- One sheet of the stator core in an eight-pole servo motor at 1500 rpm, so the flux alternates at 100 Hz. All sizes are from the shaft axis.
- The finished core is 182.4 mm long, with about 180 mm of iron, and carries 3.9 mWb a pole.
- Twelve coils, one per tooth, each 22 turns of 2.2 mm wire laid in by hand from the bore over 0.5 mm slot insulation.
- Rotor inside: 90.6 mm across its band.
- Housing outside: aluminium, bored 164.75 ±0.02 mm, fitted hot. It must still grip when it is at 110 °C and the iron at 125 °C.
- Two 8 mm radial pins at the top reach in to radius 79.4, at two places along the core. Sheets may be stacked turned by half a turn.
- 3,000 cores a year, which means over a million sheets.

Eddy loss grows with the square of thickness, so the core is built from insulated 0.5 mm sheet. More than a million a year settles on a progressive die.

The outside is 165 mm, 0.25 mm over the housing's bore. Heat takes away about 0.14 mm of that. The die must hold the outside to ±0.06 mm; then, in the largest bore, 0.25 - 0.14 - 0.06 - 0.02 = 0.03 mm of grip stays. The 92 mm bore leaves the rotor 0.7 mm all round.

Each tooth is 13.5 mm wide with parallel sides. It carries 0.866 x 3.9 mWb over 13.5 x 180 mm, or 1.39 T. Slots run out to 73.4 mm, leaving 9.1 mm of yoke behind their middle. The slot mouth is 3.2 mm, enough for one wire at a time.

One notch, 8.2 wide and 3.3 deep, takes the pins. Only the sheets at a pin have it turned to the top. It leaves about 4.9 mm of yoke next to one slot, which saturates there; that is the price of using a single die for every sheet.

The model, in FreeCAD:

```python
"""Stator lamination, with the shaft axis along z and a tooth along x. Turned by 66.5 degrees about z, it has its notch at the top, toward y."""

from math import cos, radians, sin

import FreeCAD as App
import Part
from FreeCAD import Vector

SHEET = 0.5
STATOR_D, STATOR_BORE, TEETH, TOOTH_W = 165, 92, 12, 13.5
NOTCH_W = 8.2
NOTCH_DEPTH = 3.3
SLOT_MOUTH, SLOT_LIP, SLOT_TOP, SLOT_FLOOR, SLOT_R = 3.2, 47.6, 49.6, 73.4, 1
TOOTH_ANGLE = 360 / TEETH
FIRST_TOOTH = 66.5  # a tooth's angle from the horizontal in the motor; it puts the wire ends of the three phases under the hole for the leads, in the top of the housing


def section(*corners):
    """A solid as thick as the sheet, with a closed outline through (x, y) or (x, y, radius); the radius rounds that corner."""
    points = [Vector(corner[0], corner[1], 0) for corner in corners]
    solid = Part.Face(Part.makePolygon(points + points[:1])).extrude(Vector(0, 0, SHEET))
    for radius in sorted({corner[2] for corner in corners if len(corner) == 3}):
        places = [Vector(corner[0], corner[1], SHEET / 2) for corner in corners if corner[2:] == (radius,)]
        edges = [edge for edge in solid.Edges if any(edge.CenterOfMass.distanceToPoint(place) < 0.001 for place in places)]
        solid = solid.makeFillet(radius, edges)
    return solid


def slot_half_width(radius, inset=0):
    """Half the width of a slot between two parallel-sided teeth."""
    return (radius * sin(radians(TOOTH_ANGLE / 2)) - TOOTH_W / 2 - inset) / cos(radians(TOOTH_ANGLE / 2))


def slot_corners():
    """One slot, lying along x and open to the bore."""
    half = [(STATOR_BORE / 2 - 2, SLOT_MOUTH / 2), (SLOT_LIP, SLOT_MOUTH / 2), (SLOT_TOP, slot_half_width(SLOT_TOP)), (SLOT_FLOOR, slot_half_width(SLOT_FLOOR), SLOT_R)]
    return [(x, -y, *radius) for x, y, *radius in half] + half[::-1]


def slotted_ring(outside, bore):
    slot = section(*slot_corners())
    ring = Part.makeCylinder(outside / 2, SHEET).cut(Part.makeCylinder(bore / 2, SHEET))
    for i in range(TEETH):
        ring = ring.cut(slot.rotated(Vector(0, 0, 0), Vector(0, 0, 1), (i + 0.5) * TOOTH_ANGLE))
    return ring


NOTCH_ANGLE = 90 - FIRST_TOOTH


def notch_corners():
    return [(STATOR_D / 2 + x, side * NOTCH_W / 2, *radius) for side, x, *radius in ((1, 1), (1, -NOTCH_DEPTH, 0.5), (-1, -NOTCH_DEPTH, 0.5), (-1, 1))]


notch = section(*notch_corners()).rotated(Vector(0, 0, 0), Vector(0, 0, 1), NOTCH_ANGLE)
lamination = slotted_ring(STATOR_D, STATOR_BORE).cut(notch)

result = lamination.removeSplitter()
Part.show(result)
```
